- Closes the back of a rack power strip and stiffens it.
- Datum: centre of the strip's front face; depths run backward.
- Mates with a front channel, 444.5 × 44 mm outside, 1 mm walls ending 16.5 mm deep. The outer surfaces should be flush.
- Channel screws: M3 × 4 countersunk, top and bottom, x = -185, 0, 185, 11 mm deep. They need threads inside.
- End brackets: M4 threads in each end, y = ±11.5, 30.5 mm deep.
- Live tabs end 31 mm deep; keep 5 mm of air behind them.
- Earth lead: ends in an M4 ring terminal, on a stud inside the back at x = 206, y = -6.
- The back may lie up to 45 mm deep.
- Load: 150 N from a hand at mid-length, between rack screws 465 mm apart.
- It must find its way into the channel by hand, after wiring.
- Indoors; 20,000 a year.

A tray of 1 mm DC01, with its back 38 mm behind the strip's front face, leaves 6 mm behind the live tabs. Its back and long walls have a section modulus of about 1,160 mm³, so the hand load gives 150 × 465 / 4 / 1,160 = 15 MPa.

To stay flush, the long walls step in by 1.2 mm and run on as lips under the channel, with 0.2 mm of clearance for paint. The lips' front edges turn in 20 degrees over 2.5 mm of depth and lead the cover in. Slots 1.2 mm wide at the ends of each step free it from the corners.

Holes of 4.2 mm in the lips and 5.4 mm in the ends take clinch nuts, since 1 mm sheet holds no useful thread.

A progressive die makes the holes, lips and end walls. The long walls are bent last, on a press brake under a gooseneck punch, because the lips would lock on a form block. Powder coat follows.

Before the coat, an M4 × 10 earth stud, which the program leaves out, must be welded inside the back. Its thread and foot are masked. Painted lips and their screws are no sure earth path, and a loose live lead could make an unearthed cover deadly.

The part in FreeCAD (millimetres):

```python
"""Rear cover."""

from math import radians, tan

import FreeCAD as App
import Part
from FreeCAD import Vector

M3 = 3
M4 = 4
CLINCH = {M3: (4.2, 6.3, 1.5), M4: (5.4, 7.9, 2)}  # self-clinching nuts: shank, body and its height
LENGTH, HEIGHT, DEPTH = 444.5, 44, 38
SHEET, BEND_R = 1, 0.8
CORNER = SHEET + BEND_R
FLANGE = 16.5  # depth of the front channel
SEAM = 0.4
JOGGLE, JOGGLE_ANGLE = SHEET + 0.2, 30  # the cover's lips step under the channel
LIP_DEPTH, LIP_LENGTH = 6, LENGTH - 10
LIP_LEAD, LIP_TURN = 2.5, 20  # the lips' edges turn in, to find the channel
RELIEF_W, RELIEF_L = 1.2, 3.5  # slots at the ends of the joggle
CASE_SCREWS, CASE_SCREW_DEPTH = (-185, 0, 185), 11  # the same underneath
END_PITCH = 23  # four M4 on a square in each end of the strip; the cover has the rear two
END_Y = (-END_PITCH / 2, END_PITCH / 2)
END_REAR = (DEPTH + END_PITCH) / 2

X, Y, Z = Vector(1, 0, 0), Vector(0, 1, 0), Vector(0, 0, 1)


def bent(across, points, thickness, radius, length):
    """Bent sheet, from its section's middle line and inside radius."""
    middle = [Vector(*p) for p in points]
    half = thickness / 2
    outline = []
    # up the left side of the line, then back along the other
    for line in (middle, middle[::-1]):
        ways = [(b - a).normalize() for a, b in zip(line, line[1:])]
        lefts = [Vector(-w.y, w.x, 0) for w in ways]
        outline.append([line[0] + lefts[0] * half])
        for i, corner in enumerate(line[1:-1]):
            u, v = ways[i], ways[i + 1]
            turn = 1 if u.cross(v).z > 0 else -1
            inward = (v - u).normalize()
            center = corner + inward * ((radius + half) / ((u + v).Length / 2))
            r = radius + half - turn * half
            outline.append([center - lefts[i] * (turn * r), center - inward * r, center - lefts[i + 1] * (turn * r)])
        outline.append([line[-1] + lefts[-1] * half])

    # the section stands on Z, and the sheet runs equally to both sides of it
    along = across.cross(Z) * length
    outline = [[across * p.x + Z * p.y - along * 0.5 for p in group] for group in outline]
    start = last = outline[0][0]
    edges = []
    for point, *arc in outline[1:]:
        edges.append(Part.LineSegment(last, point).toShape())
        last = point
        if arc:
            edges.append(Part.Arc(point, *arc).toShape())
            last = arc[-1]
    edges.append(Part.LineSegment(last, start).toShape())
    return Part.Face(Part.Wire(edges)).extrude(along)


def trough(across, width, web, edge, length):
    """U-section of an outside width, with the middle of its web and its edges at two levels."""
    u = (width - SHEET) / 2
    return bent(across, [(-u, edge), (-u, web), (u, web), (u, edge)], SHEET, BEND_R, length)


def closed_corners(level, height):
    """The four walls, up from a level: the long ones run past the ends."""
    end = HEIGHT - 2 * (SHEET + SEAM)
    return [
        Part.makeBox(LENGTH, SHEET, height, Vector(-LENGTH / 2, -HEIGHT / 2, level)),
        Part.makeBox(LENGTH, SHEET, height, Vector(-LENGTH / 2, HEIGHT / 2 - SHEET, level)),
        Part.makeBox(SHEET, end, height, Vector(-LENGTH / 2, -end / 2, level)),
        Part.makeBox(SHEET, end, height, Vector(LENGTH / 2 - SHEET, -end / 2, level)),
    ]


def cover_wall():
    """Middle line of the cover's upper side: back, wall, joggle, lip and lead-in."""
    wall, edge = (HEIGHT - SHEET) / 2, FLANGE + SEAM
    lip = wall - JOGGLE
    return [(wall, SHEET / 2 - DEPTH), (wall, -edge - JOGGLE / tan(radians(JOGGLE_ANGLE))), (lip, -edge),
            (lip, -LIP_DEPTH), (lip - LIP_LEAD * tan(radians(LIP_TURN)), LIP_LEAD - LIP_DEPTH)]


edge = FLANGE + SEAM
cover = trough(Y, HEIGHT, SHEET / 2 - DEPTH, -edge, LENGTH - 2 * CORNER)
cover = cover.fuse(trough(X, LENGTH, SHEET / 2 - DEPTH, -edge, HEIGHT - 2 * CORNER))
cover = cover.fuse(closed_corners(CORNER - DEPTH, DEPTH - CORNER - edge)).removeSplitter()

relief_length = LIP_LENGTH + 2 * RELIEF_W
reliefs = Part.makeBox(
    relief_length, HEIGHT, RELIEF_L, Vector(-relief_length / 2, -HEIGHT / 2, -edge - RELIEF_L)
)
cover = cover.cut(reliefs)

lips = bent(Y, [(-y, z) for y, z in reversed(cover_wall())] + cover_wall(), SHEET, BEND_R, LIP_LENGTH)
cover = cover.fuse(lips).removeSplitter()

# the case screws' holes, through both lips
lip_holes = [
    Part.makeCylinder(CLINCH[M3][0] / 2, HEIGHT, Vector(x, -HEIGHT / 2, -CASE_SCREW_DEPTH), Y)
    for x in CASE_SCREWS
]
# the M4 holes, through both ends
end_holes = [
    Part.makeCylinder(CLINCH[M4][0] / 2, LENGTH, Vector(-LENGTH / 2, y, -END_REAR), X)
    for y in END_Y
]
cover = cover.cut(lip_holes).cut(end_holes)

result = cover
Part.show(result)
```
